First gear of a toy steering drive, pressed on a small motor's 2 mm shaft, which points down and is knurled to 2.2 mm. Heights are upward from the shaft's end.

- Mate: a 46-tooth gear, module 0.5, 20°, unshifted, 14.7 mm away, with its teeth from 0.25 to 1.75 mm.
- First-stage reduction: between 3.5 and 4 to 1.
- Motor and pinion are lowered together through a 9.6 mm hole and into mesh, by hand and by eye.
- A plate's underside lies 4.9 mm up.
- Speed up to 4,800 rpm. Torque 4.3 N mm stalled, about 9.5 N mm when the steering hits its stop.
- Quiet and dry running; 20,000 a year.

Twelve teeth against 46 give 3.83 to 1. Unshifted, the pair would want 14.5 mm between centres and the small gear would be undercut. Shifting its teeth outward by 0.4 module cures the undercut and fills the 14.7 mm. The outside diameter comes to 7.25 mm, which passes the hole easily.

Acetal runs quietly without grease. At a stop the teeth carry 9.5 / 3 = 3.2 N, which is little. The grip on the shaft matters more, so the 1.94 mm bore is pressed over the knurl for 4.2 mm below its lead-in, with 1.5 mm of wall under the teeth.

The pinion is 5 mm long. Its lower 0.5 mm hangs past the shaft's end and is tapered to the root, so the teeth slide into mesh as the motor comes down. Full teeth start level with the shaft's end, just below the mating gear. The bore has its lead-in at the upper end, where the shaft enters.

CAD program (build123d, mm):

```python
"""Motor pinion. Its lower end is at z = 0, the motor shaft's end at z = 0.5."""

from math import acos, cos, pi, radians, sin, tan
from build123d import *

LEAD_IN = 0.3
GEAR_BORE = 1.94
PLAY = 0.1
MODULE, PRESSURE, THINNING = 0.5, 20, 0.04
ADDENDUM, DEDENDUM = 1.1, 1.4  # the mating gear's teeth are long, to stay in mesh when the shafts use up their play; the deep root makes room for them
MOTOR_TEETH = 12
PINION_SHIFT, PINION_ADDENDUM = 0.4, 0.85
PINION_L = 5
TOOTH_LEAD = 0.5  # the pinion is tapered at the end that slides into mesh
ON_FLOOR = (Align.CENTER, Align.CENTER, Align.MIN)


def lead_in(d, z, way, size=LEAD_IN):
    """Chamfers the mouth of a hole along z at the current locations; way is 1 at a top face, -1 at a bottom face."""
    with Locations(Pos(0, 0, z - way * size) * Rot(0 if way > 0 else 180, 0, 0)):
        Cone(d / 2, d / 2 + size, size, align=ON_FLOOR, mode=Mode.SUBTRACT)


def gear_face(teeth, shift=0, addendum=ADDENDUM):
    """Involute spur teeth, the first on +x."""
    pitch = MODULE * teeth / 2
    base, root, tip = pitch * cos(radians(PRESSURE)), pitch - MODULE * (DEDENDUM - shift), pitch + MODULE * (addendum + shift)
    involute = lambda a: tan(a) - a
    thick = MODULE * (pi / 2 + 2 * shift * tan(radians(PRESSURE))) - THINNING
    half = lambda r: thick / (2 * pitch) + involute(radians(PRESSURE)) - involute(acos(min(base / r, 1)))
    polar = lambda r, a: Vector(r * cos(a), r * sin(a))
    start, step, edges = max(base, root + 0.3 * MODULE), 2 * pi / teeth, []
    flank = [start, (start + tip) / 2, tip]
    for a in (k * step for k in range(teeth)):
        edges += [
            Edge.make_three_point_arc(*(polar(r, a - half(r)) for r in flank)),
            Edge.make_line(polar(tip, a - half(tip)), polar(tip, a + half(tip))),
            Edge.make_three_point_arc(*(polar(r, a + half(r)) for r in flank[::-1])),
            Edge.make_three_point_arc(polar(start, a + half(start)), polar(root, a + step / 2), polar(start, a + step - half(start))),
        ]
    return Face(Wire(edges))


def pinion_teeth(teeth, length):
    """A pinion's teeth from z = 0 up; their lower ends taper to the root."""
    root, outside = MODULE * (teeth / 2 - 1), MODULE * (teeth / 2 + 1.5)
    with BuildPart() as pinion:
        extrude(gear_face(teeth, PINION_SHIFT, PINION_ADDENDUM), amount=length)
        with BuildSketch(Plane.XZ):
            Polygon((root + PLAY, 0), (outside, 0), (outside, TOOTH_LEAD), align=None)
        revolve(axis=Axis.Z, mode=Mode.SUBTRACT)
    return pinion.part


with BuildPart() as pinion:
    add(pinion_teeth(MOTOR_TEETH, PINION_L))
    Hole(GEAR_BORE / 2)
    lead_in(GEAR_BORE, PINION_L, 1)

result = pinion.part
```
